- Under a rover's tub, joins the four hangers in which one axle's lower wishbones swing.
- Datum: middle of the axle, on the tub floor's underside. x points to the rover's nearer end, y sideways.
- Hangers: feet 80 (x) by 60 (y), centred at x = ±75, y = ±198. Each has two 9 mm holes at y ±16 from its centre, and two 6 mm dowel holes at (−24, −20) and (24, 20) from it. Hangers of one wishbone must share a pivot line.
- Bulkhead: edge above the floor at x = 0, M6 threads at y = ±40 and ±120. Floor: M6 nuts at x = ±90, y = ±153; an 8 mm drain at x = 65, y = 0, which must stay open.
- A battery tray lies against the floor from x = −20 inward, within y = ±140, and must drop out freely.
- Load: 850 N outward on each wishbone at rest, 39 mm below the datum; 1.3 kN fore and aft when a wheel locks, at the wishbone's outer end, 197 mm beyond its pivot line.
- Wet, stony ground. Two needed yearly.

The outward pulls of left and right wheels are equal at rest, so one plate across the rover lets them cancel. It is 6061, 10 mm thick, 230 x 456 mm, laser cut.

The battery tray decides the outline. A bay open toward the tray, with its edges at x = −16 and y = ±144, leaves 4 mm round it. A window 55 x 200 mm takes out weight on the other side and keeps the floor's drain open. Between bay and window a 41 mm strip remains under the bulkhead's screws. With the 35 mm strip beyond the window, less one 6.6 mm hole, that is about 690 mm²: the 850 N pulls with 1.2 MPa and, acting 34 mm lower, bends with about 25. A locked wheel is harder on it: 1.3 kN, 197 mm out on legs 150 mm apart, adds 1.7 kN to one hanger's 425 N. Even if the 41 mm strip, less its hole, takes all the bending from these 2.1 kN, that is about 130 MPa, and 6061-T6 yields at 240.

Bolt holes have clearance, so they can't align the hangers. Two 6 mm dowels per hanger do. All holes are drilled on the mill in one set-up and the dowel holes reamed, to hold them within 0.05 mm.

The model, in CadQuery:

```python
"""Tie plate. Lies under the tub and joins the hangers of one axle; its x points to the rover's nearer end.

z = 0 is the plate's underside, 10 below the underside of the tub's floor."""

import math
import cadquery as cq

CLEAR = {2: 2.4, 2.5: 2.9, 3: 3.4, 4: 4.5, 5: 5.5, 6: 6.6, 8: 9, 10: 11, 12: 13.5}
KINGPIN_Y = 381
KINGPIN_LEAN = 8
HEAD_LUG = (-61, 120)
UPPER_BONE = 106
POST_W = 80
LEG_X, HANGER_L, HANGER_SCREW_Y = 75, 60, 16  # the lower wishbone's two legs swing in hangers under a tie plate
HANGER_PIN, HANGER_PINS = 6, [(-24, -20), (24, 20)]  # two dowels set each hanger in line with its partner
TIE_T, TIE_FRONT, TIE_BAY_Y = 10, -16, 144  # the tie plate leaves a bay for the battery's tray
BULKHEAD_SCREW = 6


def grid(xs, ys):
    return [(x, y) for x in xs for y in ys]


def both(v):
    return -v, v


def on_kingpin(out, up):
    """y and z of a point given across and along the kingpin."""
    lean = math.radians(KINGPIN_LEAN)
    return out * math.cos(lean) - up * math.sin(lean), out * math.sin(lean) + up * math.cos(lean)


PIVOT_Y = KINGPIN_Y + on_kingpin(*HEAD_LUG)[0] - UPPER_BONE
HANGER_SCREWS, HANGERS = grid([0], both(HANGER_SCREW_Y)), grid(both(LEG_X), both(PIVOT_Y))
TIE_BOLTS, TIE_PINS = ([(x + u, y + v) for x, y in HANGERS for u, v in points] for points in (HANGER_SCREWS, HANGER_PINS))
TIE_EDGE_SCREWS, TIE_FLOOR_SCREWS = grid([0], (*both(40), *both(120))), grid(both(90), both(TIE_BAY_Y + 9))  # into the bulkhead, and into nuts in the tub's floor

x, y = LEG_X + POST_W / 2, round(PIVOT_Y + HANGER_L / 2)
half = [(x, y), (-x, y), (-x, TIE_BAY_Y), (TIE_FRONT, TIE_BAY_Y)]

window = (
    cq.Workplane("XY")
    .center((25 + 80) / 2, 0)
    .rect(80 - 25, 200)
    .extrude(TIE_T)
    .edges("|Z")
    .fillet(20)
)

plate = (
    cq.Workplane("XY")
    .polyline(half + [(px, -py) for px, py in half[::-1]])
    .close()
    .extrude(TIE_T)
    .edges("|Z")
    .filter(lambda e: abs(e.Center().x - TIE_FRONT) < 0.1)
    .fillet(8)
    .edges("|Z and (<X or >X)")
    .fillet(6)
    .cut(window)
)

plate = (
    plate.faces(">Z")
    .workplane(origin=(0, 0, TIE_T))
    .pushPoints(TIE_EDGE_SCREWS + TIE_FLOOR_SCREWS)
    .hole(CLEAR[BULKHEAD_SCREW])
    .pushPoints(TIE_BOLTS)
    .hole(CLEAR[8])
    .pushPoints(TIE_PINS)
    .hole(HANGER_PIN)
)

result = plate
```
